- Sits in the hot-air jacket round an incubator's chamber. It must lead the fan's air down the back, forward over the heater and up at the front, and shade the chamber's floor from the heater.
- Datum, in mm: x from the centre line, y back from the cabinet's front, z above the bench.
- Jacket, inner faces: sides x = ±287, front y = 25.5, back y = 552, floor z = 65; 1 mm steel.
- Chamber: back at y = 501, floor at z = 139.
- Fan wheel: 120 across, y = 525 to 549, axis x = -20, z = 595; wants a 96 inlet in front.
- Heater: 8.5 tube at z = 100, surface up to 560 °C.
- Bearers from side to side, 16 high: the heater's at y = 180 to 220, top at z = 95.75; the chamber's at y = 360 to 400, underside at z = 123.
- Passing front to back: 6 mm stems at (x 0, z 695) and (0, 440), a 16 mm stem at (34, 686) whose 20 mm thread reaches back to y = 522.2, 12 mm posts at (±200, 300).
- Air: 30 L/s, above 180 °C when sterilising.
- Yearly need: 1,500.

Facing a 560 °C heater, zinc or paint could burn off, so this is bare 304, 1 mm thick, laser cut and folded.

One sheet does both jobs. Its upright stands at y = 521 to 522, which leaves 20 mm behind the chamber for returning air and 30 mm in front of the back wall for the wheel. A top flange reaches back to that wall and closes the space above the fan, so the air is led down.

From the upright's foot the sheet runs forward at z = 121 to 122, between heater and chamber floor, and ends at y = 81. The slot left at the front is 55.5 mm and the duct below is 56 mm, so the air keeps its speed: 0.030/(0.574 × 0.056) = 0.9 m/s. Only past the heater's bearer, which leaves 40 mm of that height, does it rise to 0.030/(0.574 × 0.040) = 1.3 m/s. The chamber's bearer clears the sheet by 1 mm.

Side flanges, 14 mm deep, give the spot welds a land on the jacket's walls. Holes are 6 mm larger than the stems and 3 mm larger than the posts. But the 16 mm stem's 20 mm thread also stands in its 22 mm hole, with 1 mm all round instead of 3, so that hole must be opened to 26 mm before the part is made.

CAD program (build123d, mm):

```python
"""Baffle."""

from build123d import *

WIDTH = 680
MID = 440
SHEET = 1
HALF = WIDTH / 2
CHAMBER_D = 500
RING_T = 0.8
MAT = 50
MAT_PLAY = 1
MAT_X = HALF - SHEET - MAT
JACKET_X = MAT_X - MAT_PLAY
JACKET_BACK = 552
PARTITION = JACKET_BACK + 2 * SHEET + MAT
STEM = PARTITION + 14 - CHAMBER_D  # of the fittings that reach from the chamber into the rear bay
POST_D = 12
BAFFLE_FRONT, BAFFLE_LOW, BAFFLE_HIGH, PLENUM = 80, 120, 730, 30
FAN_EYE = 96
CORNER = (Align.MIN, Align.MIN, Align.MIN)


def front(x, y, z):
    return Plane((x, y, z), (1, 0, 0), (0, -1, 0)).location


def rear(x, y, z):
    return Plane((x, y, z), (-1, 0, 0), (0, 1, 0)).location


NOZZLE, SENSOR, PROBE = (front(x, CHAMBER_D + SHEET + ring * RING_T, z) for x, z, ring in ((0, 695, 1), (34, 686, -1), (0, MID, -1)))
DECK = PARTITION + SHEET
FAN = rear(-20, DECK, 595)
POST_SCREWS = [rear(x, JACKET_BACK + SHEET, 300) for x in (-200, 200)]


def pierce(places, d, length=16):
    with Locations(*places):
        Cylinder(d / 2, length, mode=Mode.SUBTRACT)


def block(first, second, mode=Mode.ADD):
    with Locations(tuple(map(min, first, second))):
        Box(*[abs(a - b) for a, b in zip(first, second)], align=CORNER, mode=mode)


def flange(start, width, t, *legs, r=None):
    """Sheet that runs on along x from start. Each leg is a bend (+ is up, inner radius r, or t by default) and a straight length."""
    r = r or t
    with BuildPart() as strip:
        for angle, length in legs:
            centre = r + t if angle > 0 else -r
            if angle:
                with BuildSketch(Plane(start * Pos(0, 0, t / 2) * Rot(0, 90, 0))):
                    Rectangle(t, width)
                revolve(axis=Axis((0, 0, centre), (0, -angle, 0)).located(start), revolution_arc=abs(angle))
                start = start * Pos(0, 0, centre) * Rot(0, -angle, 0) * Pos(0, 0, -centre)
            if length:
                with Locations(start):
                    Box(length, width, t, align=(Align.MIN, Align.CENTER, Align.MIN))
                start = start * Pos(length, 0)
    return strip.part


def tray(place, w, h, t, heights, spans=(0, 0, 0, 0)):
    """A panel of w x h outside, with flanges of these heights at +x, +y, -x and -y (negative: downward)."""
    reach = [size / 2 - 2 * t * bool(height) for size, height in zip((w, h, w, h), heights)]
    with BuildPart() as panel:
        block((-reach[2], -reach[3], 0), (reach[0], reach[1], t))
        for k, (height, span) in enumerate(zip(heights, spans)):
            if height:
                left, right = reach[(k + 1) % 4], reach[k - 1]
                start = Rot(0, 0, 90 * k) * Pos(reach[k], 0 if span else (left - right) / 2)
                add(flange(start, span or left + right, t, (90 if height > 0 else -90, abs(height) - 2 * t)))
    with BuildPart() as placed, Locations(place):
        add(panel.part)
    return placed.part


def lead_throughs(play):
    for places, d in (([NOZZLE, PROBE], 6 + play), ([SENSOR], 16 + play)):
        pierce(places, d, 2 * STEM)


wall, width = JACKET_BACK - PLENUM - SHEET, 2 * (JACKET_X - SHEET)
with BuildPart() as baffle:
    add(tray(rear(0, wall, (BAFFLE_LOW + BAFFLE_HIGH) / 2 + SHEET), width, BAFFLE_HIGH - BAFFLE_LOW, SHEET,
             (14, PLENUM + SHEET, 14, BAFFLE_FRONT - wall), (BAFFLE_HIGH - BAFFLE_LOW - 12, 0) * 2))
    for turn in (0, 180):
        edge = Location((0, (BAFFLE_FRONT + wall) / 2, BAFFLE_LOW + SHEET), (0, 0, turn)) * Pos(width / 2 - 2 * SHEET, 0)
        add(flange(edge, wall - BAFFLE_FRONT - 12, SHEET, (-90, 12)))
    lead_throughs(6)
    pierce([FAN], FAN_EYE, 2 * STEM)
    pierce(POST_SCREWS, POST_D + 3, 2 * MAT)

result = baffle.part
```
